At the rear end of each stator tooth, something must insulate the coil from the steel, keep its end turns in place and carry the circuit board that joins the coils.

Take the stack's end face as z = 0 and the motor axis as origin, tooth along +y.

- Tooth: 7 mm wide between y = 29.5 and 40.3. Two studs, 2 mm across, stand 0.25 mm proud of its end face at y = 32.5 and 37.5. Behind it the yoke has two 1.5 mm square holes at (±2.8, 42.5).
- Coil: 22 turns of 1.25 mm wire, 1.35 mm over its enamel, building up 3.7 mm at the bore side and 5.6 mm at the yoke side.
- Slot liners: 0.25 mm aramid paper insulates the tooth's sides and stands 2.5 mm past the stack, to lap this part.
- Board: an 87 mm ring, 2 mm thick, underside at z = 14, with a 2.25 mm notch on its edge at each tooth.
- Keep clear of the 56.6 mm stator bore and the 90 mm housing bore.

Windings may reach 155 °C, and everything is potted in epoxy afterwards. Quantity: 48,000 a year.

Heat, thin walls and 48,000 a year point to injection moulding in PPS with 40% glass.

A saddle 3.7 mm high lifts the wire off the steel. Its top edges have a 1.2 mm radius, so the first layer is not bent over a sharp corner. It is cored from below, with 1.4 mm left at the sides and roof, to avoid a thick lump and to clear the two studs on the tooth.

Two cheeks, 1.1 mm thick at the root, keep the end turns from sliding into the bore or against the housing. They are 9.5 mm high, as the coil reaches 3.7 + 5.6 = 9.3 mm at the yoke.

A foot on the yoke carries two 1.46 mm square pegs, 3 mm long, which locate the piece for winding. A 2.4 mm wide post rises to 14 mm for the board, and a 2 mm pin on top enters its notch and clocks it. Cheeks, post and pegs have 0.5° of draft, the saddle's sides 1° and its hollow 2°.

The model, in OpenSCAD:

```openscad
// Lead-end insulator. At the rear: its post carries the connection board, and the peg on it clocks the board.

$fn = 96;

TOOTH_W = 7;
SHOE_Y = 29.5;
YOKE_Y = 40.3;
SLOT_R = 0.25;
PEG_W = 1.5;
PEG_L = 3;
PEGS = [[2.8, 42.5], [-2.8, 42.5]];  // square pegs locate the insulators on the stack
SADDLE_H = 3.7;
SADDLE_R = 1.2;
CHEEK_H = 9.5;
CHEEK_WALL = 1.1;
MOULD_DRAFT = 0.5;
CHEEK_IN_W = 14.6;
CHEEK_OUT_W = 19.6;
FOOT_W = 9;
FOOT_T = 1.4;
FOOT_D = 87.4;
LINK_Z = 14;
LINK_T = 2;
LINK_D = 87;
LINK_PEG_D = 2;
LINK_POST_W = 2.4;
CHAMFER = 0.3;
eps = 0.01;

// A centred block whose four sides lean in by the draft angle.
module drafted_block(w, l, h, draft) {
    inset = 2 * h * tan(draft);
    linear_extrude(height = h, scale = [(w - inset) / w, (l - inset) / l])
        square([w, l], center = true);
}

// The same with round corners and a chamfered end; it starts eps below z = 0.
module drafted_round_block(w, l, r, h, draft, chamfer = 0) {
    hull()
        for (x = [-1, 1], y = [-1, 1])
            translate([x * (w / 2 - r), y * (l / 2 - r), 0]) {
                translate([0, 0, -eps]) cylinder(h = eps, r = r);
                cylinder(h = h - chamfer, r1 = r, r2 = r - (h - chamfer) * tan(draft));
                cylinder(h = h, r = r - h * tan(draft) - chamfer);
            }
}

module saddle_profile() {
    lean = tan(2 * MOULD_DRAFT);
    low = 2 * SADDLE_R;
    bottom = TOOTH_W / 2 + low * lean;
    top = TOOTH_W / 2 - SADDLE_H * lean;
    intersection() {
        translate([-TOOTH_W, 0]) square([2 * TOOTH_W, 2 * SADDLE_H]);
        offset(r = SADDLE_R) offset(delta = -SADDLE_R)
            polygon([[-bottom, -low], [bottom, -low], [top, SADDLE_H], [-top, SADDLE_H]]);
    }
}

// All but the post and its pin: a hollow saddle over the tooth's end, two cheeks that keep the end turns, and a foot with two pegs. The stack ends at z = 0.
module end_cap() {
    difference() {
        union() {
            translate([0, YOKE_Y + CHEEK_WALL / 2, 0])
                rotate([90, 0, 0])
                    linear_extrude(height = YOKE_Y - SHOE_Y + CHEEK_WALL)
                        saddle_profile();
            for (cheek = [[SHOE_Y - CHEEK_WALL / 2, CHEEK_IN_W], [YOKE_Y + CHEEK_WALL / 2, CHEEK_OUT_W]])
                translate([0, cheek[0], 0])
                    drafted_block(cheek[1], CHEEK_WALL, CHEEK_H, MOULD_DRAFT);
        }
        translate([0, (SHOE_Y + YOKE_Y) / 2, 0])
            drafted_round_block(TOOTH_W - 2 * FOOT_T, YOKE_Y - SHOE_Y - 1, 1, SADDLE_H - FOOT_T, 2);
    }
    linear_extrude(height = FOOT_T)
        intersection() {
            translate([-FOOT_W / 2, YOKE_Y + CHEEK_WALL / 2]) square(FOOT_W);
            circle(d = FOOT_D, $fn = 720);
        }
    for (p = PEGS)
        translate([p[0], p[1], 0])
            mirror([0, 0, 1])
                drafted_round_block(PEG_W - 0.04, PEG_W - 0.04, 2 * SLOT_R, PEG_L, MOULD_DRAFT, CHAMFER);
}

module link_post() {
    post_l = (LINK_D + LINK_POST_W - CHEEK_WALL) / 2 - YOKE_Y;
    translate([0, YOKE_Y + CHEEK_WALL / 2 + post_l / 2, 0])
        drafted_block(LINK_POST_W, post_l, LINK_Z, MOULD_DRAFT);
    translate([0, LINK_D / 2, LINK_Z])
        hull() {
            translate([0, 0, -eps]) cylinder(h = LINK_T - CHAMFER + eps, d = LINK_PEG_D);
            cylinder(h = LINK_T, r = LINK_PEG_D / 2 - CHAMFER);
        }
}

union() {
    end_cap();
    link_post();
}
```
